The cables of a robot arrive at its outer arm in a conduit. Design the plate it ends on. The box cover around it must lift off while plate and cables stay.

Zero is the box's middle and the underside of its 12 mm lid; x runs to the rear.
- Lid: notched from x = 40 to the rear, 120 mm wide, corners 11 mm. Beside the notch its underside is relieved 6.5 mm, out to x = 122 and 97 to each side.
- Two bracket flanges lie under the lid, with M5 nuts at x = 80, 88 to each side.
- A rear sheet stands at x = 175, with two M4 screws 6 mm up, 40 to each side.
- On top: a 44 mm wide conduit fitting M36 × 1.5 at x = 115, a 38 mm wide socket M24 × 1.5, three air fittings M12 × 1.
- Below: a clip bracket with two M5 at x = 148, 14 and 38 to one side.

The conduit tugs as the arm swings. It holds 220 V motor leads; the brackets are earthed. 300 a year.

The plate has to sit in the lid's notch and yet rest on brackets that lie under the lid. So it has two levels, and I mill it from 6061 plate.

The upper level is a pad, 12 mm thick and 119.4 wide, that fills the notch flush with 0.3 mm of play. The lower level spreads into two wings, 6 mm thick, that reach under the lid's relief with 0.5 mm to spare. Each wing has one countersunk M5 screw into its bracket. The lid lies over the wings and doesn't touch them, so it lifts straight off.

At 12 mm the conduit's M36 × 1.5 thread has eight turns. The socket is ahead of it at x = 68, nearly 7 mm clear of the conduit fitting. The air fittings stand in a row along one side, 20 mm apart.

Two M4 threads in the rear edge tie the plate to the rear sheet. It is powder-coated, with the threads and the wings' two countersinks masked. The wing screws go in dry on the bare metal and earth the plate through the brackets.

The model, in CadQuery:

```python
"""Conduit plate."""

import math
import cadquery as cq

PITCH = {4: 0.7, 5: 0.8}
CLEAR = {5: 5.5}
SINK = {5: 11.2}  # countersinks for ISO 10642
DRILL_POINT = 140


def pair(x, y):
    return [(x, -y), (x, y)]


def slope(degrees):
    return math.tan(math.radians(degrees))


CLIP_AXIS = 18
CLIP_SCREW_X = 26
CONDUIT_THREAD = 36
SOCKET_THREAD = 24
AIR_THREAD = 12
LUG_T = 2
BOX_L = 354
BOX_LID_T = 12
NOTCH_X, NOTCH_W, NOTCH_R, COVER_GAP = 40, 60, 11, 0.3
WING_END = 110
WING_W = 97
WING_T = 6
WING_SCREW_X = 80
BOX_BACK_X = BOX_L / 2 - LUG_T
BOX_BACK_SCREW_Y = 40
CONDUIT_AT, SOCKET_AT, TOP_AIR = (115, 0), (68, -8), [(82, -48), (102, -48), (122, -48)]  # from the box's middle
BRACKET_SCREW_Y = 88
HANGER_X = CONDUIT_AT[0] + CLIP_AXIS
HANGER_SCREWS = [(-12, -15), (12, -15)]


def tapped(plane, d, depth):
    """A blind tapped hole along the plane's y, ending in its pilot drill's point."""
    pilot = round(d - PITCH[d] + 0.01, 1)
    pilot_depth = depth + 2.5 * PITCH[d]
    return (
        cq.Workplane(plane)
        .polyline([
            (0, 0),
            (d / 2, 0),
            (d / 2, depth),
            (pilot / 2, depth),
            (pilot / 2, pilot_depth),
            (0, pilot_depth + pilot / 2 / slope(DRILL_POINT / 2)),
        ])
        .close()
        .revolve(360, (0, 0), (0, 1))
    )


def pad(end, half_width, height):
    """A block from the notch's front to `end`."""
    front = NOTCH_X + COVER_GAP
    return (
        cq.Workplane("XY", origin=(front, 0, 0))
        .box(end - front, 2 * (half_width - COVER_GAP), height, centered=(False, True, False))
    )


# The wings lie on the brackets; the pad fills the lid's notch
wings = (
    pad(BOX_BACK_X, NOTCH_W, WING_T)
    .union(pad(WING_END, WING_W, WING_T))
    .edges("|Z and (not >X)")
    .fillet(NOTCH_R)
)
upper = (
    pad(BOX_BACK_X, NOTCH_W, BOX_LID_T - WING_T)
    .edges("|Z and <X")
    .fillet(NOTCH_R)
    .translate((0, 0, WING_T))
)

plate = (
    wings.union(upper)
    .copyWorkplane(cq.Workplane("XY", origin=(0, 0, WING_T)))
    .pushPoints(pair(WING_SCREW_X, BRACKET_SCREW_Y))
    .cskHole(CLEAR[5], SINK[5], 90)
    .copyWorkplane(cq.Workplane("XY", origin=(0, 0, BOX_LID_T)))
    .pushPoints([CONDUIT_AT])
    .hole(CONDUIT_THREAD)
    .copyWorkplane(cq.Workplane("XY", origin=(0, 0, BOX_LID_T)))
    .pushPoints([SOCKET_AT])
    .hole(SOCKET_THREAD)
    .copyWorkplane(cq.Workplane("XY", origin=(0, 0, BOX_LID_T)))
    .pushPoints(TOP_AIR)
    .hole(AIR_THREAD)
)

for x, y in HANGER_SCREWS:
    mouth = (HANGER_X - y, CLIP_SCREW_X - x, 0)
    plate = plate.cut(tapped(cq.Plane(mouth, (1, 0, 0), (0, -1, 0)), 5, 8))

for x, y in pair(BOX_BACK_X, BOX_BACK_SCREW_Y):
    mouth = (x, y, BOX_LID_T / 2)
    plate = plate.cut(tapped(cq.Plane(mouth, (0, 1, 0), (0, 0, 1)), 4, 10))

result = plate
```
